On the turning shoulder of a robot a cable bundle has to be led round a corner before it loops up to the swinging arm.

The datum is midway between two M6 threads, 28 mm apart on a level line, in a vertical face. "Right" is seen when looking at that face.
- The bundle is 16 mm thick and lies level, its centre 30 mm above the datum.
- It is to be tied twice: 148 mm to the right and 56 mm out from the face, where it runs straight outward; then 80 mm to the same side and 123 mm out, where it runs parallel to the face, back toward the threads' side.
- The arm's hub sweeps past no lower than 48 mm above the datum.
- A pull of 100 N at either tie must do no harm.
- Hall air with water mist; the part is in view.

We need 400 a year.

Both ties lie at one height, so a flat tray carries the bundle and a foot bent down from it reaches the threads. One blank of 5 mm mild steel, laser-cut, bent once and painted, gives both.

The tray's top is 22 mm above the datum, directly under the bundle. The bundle's upper side then comes to 38 mm, which leaves 10 mm under the arm's hub. Each tie has one slot, 24 × 6 mm, set in from an edge: the band goes through the slot and round the edge. The slots stand square to each other, as the bundle turns between them.

The foot is 56 mm wide and has two 6.6 mm holes. With 100 N at the outer tie, 118 mm from the bend, the 56 × 5 mm section bears 11,800 / 233 = 51 MPa, and some twist because the tie lies to one side. An upward or downward pull at the other tie, 51 mm from the bend but 148 mm to the side, bends it less and twists it more: 5,100 / 233 = 22 MPa of bending and 14,800 / (0.314 × 56 × 5²) = 34 MPa of shear, together 62 MPa. Mild steel yields at 235 MPa, so neither does harm. The tray's outer corners are rounded by 6 to 10 mm.

CAD program (build123d, mm):

```python
"""Cable shelf. The datum between the threads lies at x = 96, y = 76, z = 534; right is -X, out from the face is +Y and up is +Z."""

import math
from functools import cache
from typing import NamedTuple
from build123d import *

FLOOR = Location()
LEAD_IN = 0.5
PITCH = {3: 0.5, 4: 0.7, 5: 0.8, 6: 1, 8: 1.25, 10: 1.5, 12: 1.75, 20: 1.5}
CLEARANCE = {3: 3.4, 4: 4.5, 5: 5.5, 6: 6.6, 8: 9, 10: 11, 12: 13.5}
HEAD = {3: 5.5, 4: 7, 5: 8.5, 6: 10, 8: 13, 10: 16, 12: 18}  # ISO 4762
COUNTERBORE = {3: 6.5, 4: 8, 5: 10, 6: 11, 8: 14, 10: 18, 12: 20}
SOCKET = {3: 2.5, 4: 3, 5: 4, 6: 5, 8: 6, 10: 8, 12: 10}
WASHERED, WASHER, WASHER_SEAT = "ISO10644", (18, 2), 20  # M10 with a captive hardened washer, where the head bears on cast aluminium
CENTRE = ((0, 0),)
PLANES = {"X": Plane.YZ, "Y": Plane.XZ, "Z": Plane.XY}


def sign(up):
    return 1 if up[0] == "+" else -1


def way(up):
    return Vector(*(sign(up) * (axis == up[1]) for axis in "XYZ"))


def level(axis, at):
    return PLANES[axis].offset(-at if axis == "Y" else at)


def spot(up, at, place=(0, 0), turn=0):
    """The location at a place on a level, with its z toward up and its x turned by turn in that level."""
    plane = level(up[1], at)
    origin = plane.from_local_coords(place)
    return Plane(origin, plane.from_local_coords(polar(1, turn, place)) - origin, way(up)).location


def polar(radius, angle, centre=(0, 0)):
    return centre[0] + radius * math.cos(math.radians(angle)), centre[1] + radius * math.sin(math.radians(angle))


def grid(us, vs):
    return tuple((u, v) for u in us for v in vs)


def oblong(u0, u1, v0, v1, r=0):
    return [(u0, v0, r), (u1, v0, r), (u1, v1, r), (u0, v1, r)]


def outline(corners):
    """A face from corners (u, v) or (u, v, radius)."""
    points, bends = [Vector(c[0], c[1]) for c in corners], []
    for k, corner in enumerate(corners):
        p, r = points[k], corner[2] if len(corner) > 2 else 0
        a, b = (points[k - 1] - p).normalized(), (points[(k + 1) % len(points)] - p).normalized()
        half = math.radians(a.get_angle(b)) / 2
        bends.append((p + a * (r / math.tan(half)), p + (a + b).normalized() * (r / math.sin(half) - r), p + b * (r / math.tan(half))) if r else (p,))
    edges = []
    for before, bend in zip(bends[-1:] + bends, bends):
        if (bend[0] - before[-1]).length > 1e-6:
            edges.append(Edge.make_line(before[-1], bend[0]))
        if len(bend) == 3:
            edges.append(Edge.make_three_point_arc(*bend))
    face = Face(Wire(edges))
    return face if face.normal_at().Z > 0 else Face(Wire([e.reversed() for e in reversed(edges)]))


def prism(axis, a, b, corners):
    return Solid.extrude(level(axis, a) * outline(corners), way("+" + axis) * (b - a))


class Pocket(NamedTuple):
    """behind: cut from the far side, through a bore at its middle; root: the radius between floor and walls."""
    up: str
    top: float
    floor: float
    corners: list
    behind: bool = False
    root: float = 0

    def cutters(self):
        room = prism(self.up[1], self.floor, self.top, self.corners)
        return [room.fillet(self.root, min(room.faces(), key=lambda f: f.center().dot(way(self.up))).edges()) if self.root else room]


class Seat(NamedTuple):
    """A round recess with a flat floor. fit: an H7 bore with a lead-in; spigot: the diameter left standing in it; behind: cut from the far side."""
    up: str
    top: float
    floor: float
    d: float
    places: tuple = CENTRE
    fit: bool = False
    spigot: float = 0
    behind: bool = False

    def cutters(self):
        r, depth, inner = self.d / 2, abs(self.top - self.floor), self.spigot / 2
        mouth = [(r, -LEAD_IN), (r + LEAD_IN, 0)] if self.fit and not inner else [(r, 0)]
        nose = [(inner - LEAD_IN, 0), (inner, -LEAD_IN)] if self.fit and inner else [(inner, 0)]
        return sunk([(inner, -depth), (r, -depth), *mouth, *nose], self)


class Hole(NamedTuple):
    """A drilled hole. tap: the depth of its thread; sink: the diameter of its countersink; ream: the depth that is reamed to the fit; frame: that of a slanted face."""
    up: str
    top: float
    depth: float
    d: float
    places: tuple = CENTRE
    tap: float = 0
    sink: float = 0
    ream: float = 0
    fit: str = "H7"
    frame: Location = FLOOR
    point: int = 140  # the drill's angle

    @property
    def drill(self):
        return round(self.d - PITCH[self.d] + 0.01, 1) if self.tap else round(self.d - 0.2, 1) if self.ream else self.d

    def cutters(self):
        r, core, wide = self.d / 2, self.drill / 2, self.tap or self.ream
        step = [(core, -wide), (r, -wide)] if wide else []
        mouth = [(r, r - self.sink / 2), (self.sink / 2, 0)] if self.sink else [(r, 0)]
        return [self.frame * cutter for cutter in sunk([(0, -self.depth - core / math.tan(math.radians(self.point / 2))), (core, -self.depth), *step, *mouth, (0, 0)], self)]


def sunk(section, feature):
    cutter = Solid.revolve(Plane.XZ * outline(section), 360, Axis.Z)
    return [spot(feature.up, feature.top, place) * cutter for place in feature.places]


def machined(work):
    for features in work.values():
        for feature in features if isinstance(features, list) else [features]:
            add(feature.cutters(), mode=Mode.SUBTRACT, clean=False)


class Screws(NamedTuple):
    """A pattern of screws whose heads bear on a level and point toward up; grip is the thickness that they pass through."""
    up: str
    at: float
    places: tuple
    size: int
    length: int
    grip: float
    kind: str = "ISO4762"

    def holes(self, sunk_by=0):
        through = Hole(self.up, self.at, self.grip + 0.5, CLEARANCE[self.size], self.places, sink=2.24 * self.size * (self.kind == "ISO10642"))
        return [Seat(self.up, self.at + sign(self.up) * sunk_by, self.at, WASHER_SEAT if self.kind == WASHERED else COUNTERBORE[self.size], self.places), through] if sunk_by else [through]

    def spotfaced(self, depth):
        """The holes of a cover, drilled from its joint face."""
        back = "+-"[sign(self.up) > 0] + self.up[1]
        return [Hole(back, self.at - sign(self.up) * self.grip, self.grip + 0.5, CLEARANCE[self.size], self.places), self.holes(depth)[0]]

    def tapped(self, depth=None):
        depth = depth or math.ceil(self.length - self.grip + 2 * PITCH[self.size])
        return Hole(self.up, self.at - sign(self.up) * self.grip, math.ceil(depth + 2 * PITCH[self.size]), self.size, self.places, tap=depth)

    def port(self, depth, sunk_by=0):
        """The thread of a plug, and the passage that is drilled on behind it."""
        return Hole(self.up, self.at + sign(self.up) * sunk_by, depth, self.size, self.places, tap=sunk_by + self.length + 6)

    def about(self, centre):
        return self._replace(places=tuple((u + centre[0], v + centre[1]) for u, v in self.places))

    def at_spot(self, where, up):
        """The pattern of a bracket, on the piece that carries it."""
        points = [(where * Pos(*place, self.at)).position for place in self.places]
        return self._replace(up=up, at=points[0].dot(way("+" + up[1])), places=tuple(tuple(PLANES[up[1]].to_local_coords(p))[:2] for p in points))

    def fitted(self, *frames):
        return [frame * spot(self.up, self.at, place) * make_screw(self.kind, self.size, self.length) for frame in frames for place in self.places]


@cache
def make_screw(kind, size, length):
    r, tip, head = size / 2, min(0.12 * size, 0.6), HEAD[size] / 2
    rim, t = (WASHER[0] / 2, WASHER[1]) if kind == WASHERED else (head, 0)
    cap = [(head, t), (head, t + 0.9 * size), (head - 0.09 * size, t + size), (0, t + size)]
    top = {"ISO4762": [(r, 0), *cap], WASHERED: [(r, 0), (rim, 0), (rim, t), *cap], "ISO10642": [(r, -0.62 * size), (1.12 * size, 0), (0, 0)], "ISO4026": [(r, 0), (0, 0)]}[kind]
    flats, depth = (SOCKET[size], 0.55 * size) if kind in ("ISO4762", WASHERED) else (size / 2, 0.39 * size)
    with BuildPart() as screw:
        revolve(Plane.XZ * outline([(0, t - length), (r - tip, t - length), (r, t + tip - length), *top]), Axis.Z)
        with BuildSketch(Plane.XY.offset(top[-1][1])):
            RegularPolygon(flats / 2, 6, major_radius=False)
        extrude(amount=-depth, mode=Mode.SUBTRACT)
    return screw.part


SHELF_Y, SHELF_Z, SHELF_FOOT, SHELF_T = 76, 556, 525, 5
SHELF = [(68, SHELF_Y), (124, SHELF_Y), (124, 116, 10), (40, 212, 6), (-66, 212, 6), (-66, 112, 6), (68, 112, 6)]
SHELF_SLOTS = [oblong(*sides, 2) for sides in ((-36, -30, 120, 144), (4, 28, 180, 186))]
SHELF_SCREWS = Screws("+Y", SHELF_Y + SHELF_T, grid((82, 110), (534,)), 6, 16, SHELF_T)

y, z, t = SHELF_Y, SHELF_Z, SHELF_T
with BuildPart() as shelf:
    add(prism("X", -80, 130, [(y, SHELF_FOOT), (y + t, SHELF_FOOT), (y + t, z - t, t), (220, z - t), (220, z), (y, z, 2 * t)]))
    add(prism("Z", SHELF_FOOT, z, SHELF), mode=Mode.INTERSECT)
    machined({"holes": [*(Pocket("+Z", z, z - t, slot) for slot in SHELF_SLOTS), *SHELF_SCREWS.holes()]})

result = shelf.part
```
